- Fixes where a chain sprocket sits along an axle of a wash cart, so that the sprockets on its two axles line up.
- Datum: the chain's centre line. The sprocket's hub ends 21.4 mm outboard of it and is 67 mm across. The bearing's inner ring begins at 89.8 mm and is 34 mm across.
- The axle between them is 25.4 mm in diameter, and all three turn together.
- The sprocket is driven by its own key and held by a set screw.
- Endways load: up to 250 N, when a tyre is scuffed sideways.
- Wash water and detergent.
- One on each of two axles, so 48 a year.

Only one dimension does the work here: 89.8 - 21.4 = 68.4 mm between the hub and the bearing ring. With a fixed length between them, the fitter pushes spacer and bearing up to the sprocket and tightens the bearing's screw; nobody has to measure the chain line.

Stock 304 tube, 32 mm outside with a 3 mm wall, fits between the limits. Its 26 mm bore slides over the axle with 0.3 mm all round. That is with a true 3 mm wall: stock tube may be 10% over, and 3.3 mm leaves a bore of 25.4 mm and no play, so try each length of tube on the axle bar before sawing it. Its outside is 1 mm inside the bearing ring's edge, so it can't rub on the seal.

It carries no torque, and 250 N on 273 mm² is under 1 MPa. A saw cut and a tumble to take off the burrs are therefore enough; a chain tolerates the small error in length.

The model, in FreeCAD:

```python
"""Sprocket spacer. Between the sprocket's hub and the bearing insert; it sets the chain's line.
Origin: on the axle's centre line at the hub's end, 21.4 mm outboard of the chain's centre line; z points outboard, to the bearing."""

import FreeCAD as App
import Part
from FreeCAD import Vector

TUBE = 50.8
INSERT_IN = 19.8
SPACER_D, SPACER_WALL = 32, 3
TOOTH_W = 7.2
CHAIN_X = 500
SPROCKET_L = 25
CHASSIS_X = 635
RAIL_X = CHASSIS_X - TUBE / 2

SPROCKET_BACK = SPROCKET_L - TOOTH_W / 2
SPROCKET_SPACER_L = RAIL_X - INSERT_IN - CHAIN_X - SPROCKET_BACK
d = SPACER_D
wall = SPACER_WALL
length = SPROCKET_SPACER_L

part = Part.makeCylinder(d / 2, length)
part = part.cut(Part.makeCylinder(d / 2 - wall, length))

result = part
Part.show(result)
```
